On a tracked robot, a sliding bar of 15 mm tempered 42CrMo4 carries the wheel that tensions the belt. This tab stands up from the bar's face and takes the push of a gas spring along the bar: up to 5.7 kN in driving, and 7 kN when a stone jams the belt. The spring's rod ends in an M10 stud, 10 mm long, whose axis runs 14.5 mm above the bar's face. Straight above it, at 48.5 mm, an M8 threaded rod is fastened, with which a mechanic pulls the wheel back to change the belt. Mud and water reach everything. Eighty tabs are needed a year, and they are joined to the bar for good.

The push acts across the tab, so its root bends: 7 kN × 14.5 mm = 102 Nm. A root 36 mm wide and 10 mm thick has a section modulus of 600 mm³, which gives 169 MPa, about half the yield of S355. This steel also welds readily, which helps on a bar that has to be preheated.

The 10 mm thickness matches the spring's stud, so the M10 thread is used over its full length.

Above 28 mm only the pull rod loads the tab, so the sides taper to a 20 mm wide, rounded tip at 60.5 mm. That leaves 12 mm of steel from the centre of the M8 hole to the end. Laser cutting gives the profile from plate, and both holes are drilled and tapped square to it. Paint protects it after welding.

The model, in CadQuery:

```python
"""Slide tab. Y runs up from the bar's face and Z along the bar; X is measured across it from its centre line, so the tab's middle lies at X = 56."""

import cadquery as cq

SLIDE_T = 15
SLIDE_GAP = 2.5
SPRING_OFFSET = 56
BARREL_D = 40
TAB_HALF = 18
JACK_OFFSET = 34
JACK_EDGE = 12
LEG_T = 12
LUG_T = 10
HULL_HALF = 190
SLIDE_Y, SPRING_Y = HULL_HALF + SLIDE_GAP, HULL_HALF + LEG_T + BARREL_D / 2

spring = SPRING_Y - SLIDE_Y - SLIDE_T
side = [(TAB_HALF, 0), (TAB_HALF, 28), (10, spring + JACK_OFFSET + JACK_EDGE)]

tab = (
    cq.Workplane("XY", origin=(SPRING_OFFSET, 0, 0))
    .polyline(side + [(-x, y) for x, y in reversed(side)])
    .close()
    .extrude(LUG_T)
    .edges("|Z")
    .filter(lambda e: abs(e.Center().y - 28) < 0.01)
    .fillet(20)
    .edges("|Z and >Y")
    .fillet(10)
    .faces(">Z")
    .workplane(origin=(SPRING_OFFSET, spring, 0))
    .hole(10)
    .pushPoints([(0, JACK_OFFSET)])
    .hole(8)
)

result = tab
```
